A flipper's hub slides onto the end of its drive shaft against a shoulder, and something has to hold it there. The shaft end is 16 mm in diameter, has an M6 thread 13 mm deep in its centre, and stops 0.5 mm below the hub's outer face. The hub is aluminium 7075 with a 16 mm bore, its edge broken by 0.3 mm, a 5 mm wide keyway right through it, and a flat face 44 mm across.

Sideways knocks pull on the joint with about 180 N; a key takes the torque. This is the widest point of the robot, and it brushes past door frames and rubble, so keep it low and leave nothing to catch. It comes off whenever a flipper is serviced. Four a year.

The shaft stops short of the hub's face, so a plain disc under one M6 screw clamps the hub against its shoulder. The gap of 0.5 mm makes sure that the disc presses on the hub and not on the shaft.

At 20 mm across it overlaps the bore's broken edge by 1.7 mm everywhere but at the keyway, about 89 mm². The 180 N is nothing on that; the screw's own preload, say 6 kN, gives 67 MPa, which 7075 takes.

It is 4 mm thick because the countersink for the M6 head is 3.4 mm deep. The head then lies flush, and the outer edge is chamfered by 0.5 mm so that it slides off an obstacle. I turn it from 42CrMo4 bar, which stands scraping better than aluminium, and black it.

The part in build123d (millimetres):

```python
"""End cap."""

from build123d import *

LEAD_IN = 0.5
CAP_D, CAP_T = 20, 4
CLEARANCE = {3: 3.4, 4: 4.5, 5: 5.5, 6: 6.6}
SUNK_HEAD = 2.24  # ISO 10642, times the thread


def turned(*corners):
    """Half section for a revolve about Z, from corners (diameter, z) or (diameter, z, chamfer)."""
    points = []
    for before, here, after in zip(corners[-1:] + corners[:-1], corners, corners[1:] + corners[:1]):
        at = Vector(here[0] / 2, here[1])
        points += [at + (Vector(n[0] / 2, n[1]) - at).normalized() * here[2] for n in (before, after)] if len(here) > 2 else [at]
    return Plane.XZ * Face(Wire.make_polygon(points))


def sunk(d, depth, below=0):
    """A countersunk clearance hole, down from its mouth; the head lies this far below it."""
    mouth = SUNK_HEAD * d + 2 * below
    return Solid.revolve(turned((0, 0), (mouth, 0), (CLEARANCE[d], (CLEARANCE[d] - mouth) / 2), (CLEARANCE[d], -depth), (0, -depth)), 360, Axis.Z)


def end_cap_blank():
    return turned((CLEARANCE[6], 0), (CAP_D, 0), (CAP_D, CAP_T, LEAD_IN), (CLEARANCE[6], CAP_T))


with BuildPart() as cap:
    revolve(end_cap_blank(), Axis.Z)
    with Locations((0, 0, CAP_T)):
        add(sunk(6, CAP_T), mode=Mode.SUBTRACT)

result = cap.part
```
